Coupling piece between a gearbox's stub shaft and a light aluminium drive tube inside a drone's arm. One sits in each end of the tube.
- Tube: 8 mm outside, bored to 6.1 mm for a depth of 13 mm; a 2 mm cross pin goes through it 6 mm from the end.
- Stub shaft: ends in a hexagon 5 mm across flats and 7.5 mm long, whose tip stands 5 mm from the tube's end.
- The tube must be able to float 1 mm each way along the shaft.
- Torque: up to 2.0 N m at 2,500 rpm, one way.
- A bearing with an 8 mm bore has to pass over the piece onto the tube.
- The hexagon is found blind, deep in the arm. Grease is allowed.
- Quantity: 160 a year.

With 8 mm outside and a 5 mm hexagon inside there is only about 1 mm of metal at the corners, so this is a steel part: 42CrMo4, turned from tempered bar, with the hexagon broached.

The head is 7.8 mm, so the bearing slips over it, and 11.5 mm long. Its hexagon is 5.05 mm across flats and 7.5 mm deep. The stub reaches 6.5 mm in, which leaves 1 mm at its tip and 1 mm at its shoulder for the float. Below the hexagon the hole runs on for the broach's chips. A 45° mouth, 6.2 mm wide, guides the stub in.

A 6.05 mm spigot, 12 mm long, is bonded into the tube and pinned. The bond alone would carry the torque at 2,000 / (228 x 3.0) = 2.9 MPa; the pin secures it. A 2.5 mm hole runs through and lets air out while bonding.

The part in CadQuery (millimetres):

```python
"""Drive socket."""

import math
import cadquery as cq

EDGE = 0.3  # lead-in on turned pieces and bores
DRILL_POINT = 140
HEX_FLATS = 5
SOCKET_L, SOCKET_DEPTH, SOCKET_MOUTH, SOCKET_PLAY, SOCKET_SPIGOT, SOCKET_PIN_Z = 11.5, 7.5, 6.2, 0.05, (6.05, 12), 6  # the tube floats 1 mm each way
TORQUE_D = 8

body_r = (TORQUE_D - 0.2) / 2
spigot_r, top = SOCKET_SPIGOT[0] / 2, SOCKET_SPIGOT[1]  # the steady bearing passes over it
bore_r = 2.5 / 2
drill_r = HEX_FLATS / 2
drill_end = -SOCKET_L + SOCKET_DEPTH + 1.5
point = (drill_r - bore_r) / math.tan(math.radians(DRILL_POINT / 2))
shoulder_edge = 0.3 * (body_r - spigot_r)

# Turned body with its through bore and the drilled hole under the hexagon
socket = (
    cq.Workplane("XZ")
    .polyline([
        (drill_r, -SOCKET_L),
        (body_r - EDGE, -SOCKET_L),
        (body_r, -SOCKET_L + EDGE),
        (body_r, -shoulder_edge),
        (body_r - shoulder_edge, 0),
        (spigot_r, 0),
        (spigot_r, top - EDGE),
        (spigot_r - EDGE, top),
        (bore_r + EDGE, top),
        (bore_r, top - EDGE),
        (bore_r, drill_end + point),
        (drill_r, drill_end),
    ])
    .close()
    .revolve(360, (0, 0, 0), (0, 1, 0))
)

# Hexagon socket
hexagon = (
    cq.Workplane("XY", origin=(0, 0, -SOCKET_L))
    .polygon(6, (HEX_FLATS + SOCKET_PLAY) / math.cos(math.radians(30)))
    .extrude(SOCKET_DEPTH)
)

# Conical mouth
mouth = (
    cq.Workplane("XZ", origin=(0, 0, -SOCKET_L))
    .polyline([(0, 0), (SOCKET_MOUTH / 2, 0), (0, SOCKET_MOUTH / 2)])
    .close()
    .revolve(360, (0, 0, 0), (0, 1, 0))
)

# Cross hole for the pin
pin_hole = (
    cq.Workplane("YZ", origin=(0, 0, SOCKET_PIN_Z))
    .circle(2 / 2)
    .extrude(TORQUE_D, both=True)
)

result = socket.cut(hexagon).cut(mouth).cut(pin_hole)
```
